The top deck of a drone's hub ties four arms together under a rain cover. Measured from the hub's centre, the arms leave at 45 degrees, each with clamps at 76 and 122 mm. Every clamp has M3 threads 11 mm either side of the arm's axis, and sunk screws at 18 mm that a 2.5 mm key must reach; a screw head 5.7 mm wide stands up in the middle of the outer one. M3 standoffs wait at x ±71.1 and ±87.1, y ±17.5, and at (±96, −63) and (±40, 80), where the cover's posts screw in. A 64 × 84 mm electronics tray must lift out through the middle, with leads passing fore and aft of it. At this height the cover is 211 mm wide and 267 mm long inside, its corner faces 129.8 mm from the centre. Lift can push each outer clamp up with 553 N and each inner one down with 493 N. We need 300 a year.

A flat deck with many holes suits laminate sheet on the router: light, and no tooling for 300 a year. I take 2.5 mm. Each arm bends the hub with 553 × 0.122 − 493 × 0.076 = 30 N·m, and the two on one side together with 2 × 30 × cos 45° = 42 N·m about the fore-and-aft centreline. Even if this deck merely bent under half of that, with the deck below taking the rest, the 90 mm of sheet left there beside opening and slots would average about 230 MPa, against 500 for carbon-epoxy sheet.

The outline follows the cover: 210 mm wide, corner faces at 129 mm, just under 1 mm clear. The outermost holes lie 99 mm fore and aft, and the deck has nothing to hold beyond them, so I cut its ends at 115 mm.

The middle opening is 84 × 104 mm, which leaves 10 mm round the tray for fingers. Two 36 × 18 mm slots pass the leads, with 21 mm of sheet left between slot and opening. Screw and key holes are all 3.4 mm. Over each outer clamp a 6.5 mm hole lets the standing screw head through, so the deck lies flat and can come off with that screw still in place.

The part in CadQuery (millimetres):

```python
"""Upper plate."""

import math
import cadquery as cq

ARM_Z = 390  # arm axes above the floor
ARM_ANGLES = (-45, 45, 135, 225)
TRACK, SPLAY = 430, 21
CLEAR = {2.5: 2.9, 3: 3.4}
SPOT_D = 6.5
HUB_W, HUB_CORNER = 222, 135
SHOULDER_R = 13
PLATE_T = 2.5
HUB_GAP = 40  # between the plates
UPPER_INSET, UPPER_L = 6, 230
HATCH, LEAD_SLOT = (84, 104), (36, 18)  # openings in the upper plate
CLAMP_RS = (76, 122)
CLAMP_PITCH = 36
CAP_PITCH = 22
POST_FRONT, POST_REAR = (96, -63), (40, 80)
GROMMET_Y = -82
SOCKET_SCREWS = (16, 35)
FOOT_D = 27
LOWER_Z = ARM_Z - HUB_GAP / 2 - PLATE_T
SKID_Z = FOOT_D / 2
LEG_SPAN = (LOWER_Z - SKID_Z) / math.cos(math.radians(SPLAY))
LEG_ROOT_X = TRACK / 2 - LEG_SPAN * math.sin(math.radians(SPLAY))


def four(x, y):
    return [(sx * x, sy * y) for sx in (1, -1) for sy in (1, -1)]


def on_arms(*spots):
    """Spots given along and across an arm, on all four arms."""
    points = []
    for a in ARM_ANGLES:
        c, s = math.cos(math.radians(a)), math.sin(math.radians(a))
        points += [(x * c - y * s, x * s + y * c) for x, y in spots]
    return points


CLAMP_HOLES = on_arms(*[(r, s * CLAMP_PITCH / 2) for r in CLAMP_RS for s in (1, -1)])
CAP_HOLES = on_arms(*[(r, s * CAP_PITCH / 2) for r in CLAMP_RS for s in (1, -1)])
ROOT_HOLES = on_arms((CLAMP_RS[1], 0))
SOCKET_HOLES = [(s * LEG_ROOT_X + x, y) for s in (1, -1) for x, y in four(SOCKET_SCREWS[0] / 2, SOCKET_SCREWS[1] / 2)]
POST_HOLES = [(s * x, y) for x, y in (POST_FRONT, POST_REAR) for s in (1, -1)]


def hub_outline(inset=0):
    """The hub in plan: cut square at the ends, corner faces square to the arms, straight sides."""
    diagonal = (HUB_CORNER - inset) * math.sqrt(2)
    side, end = HUB_W / 2 - inset, UPPER_L / 2
    shoulder, nose = diagonal - side, diagonal - end
    return [
        (side, -shoulder),
        (side, shoulder),
        (nose, end),
        (-nose, end),
        (-side, shoulder),
        (-side, -shoulder),
        (-nose, -end),
        (nose, -end),
    ]


plate = (
    cq.Workplane("XY")
    .polyline(hub_outline(UPPER_INSET))
    .close()
    .extrude(PLATE_T)
    .faces("<X or >X")
    .edges("|Z")
    .fillet(SHOULDER_R - UPPER_INSET)
)

hatch = cq.Workplane("XY").rect(*HATCH).extrude(PLATE_T).edges("|Z").fillet(12)

plate = (
    plate.cut(hatch)
    .faces(">Z")
    .workplane(origin=(0, 0, 0))
    .pushPoints([(0, GROMMET_Y), (0, -GROMMET_Y)])
    .slot2D(*LEAD_SLOT)
    .cutThruAll()
)

plate = (
    plate.faces(">Z")
    .workplane(origin=(0, 0, 0))
    .pushPoints(CAP_HOLES + SOCKET_HOLES + POST_HOLES + CLAMP_HOLES)  # the last let a key reach the clamp screws
    .hole(CLEAR[3])
    .pushPoints(ROOT_HOLES)
    .hole(SPOT_D)
)

result = plate
```
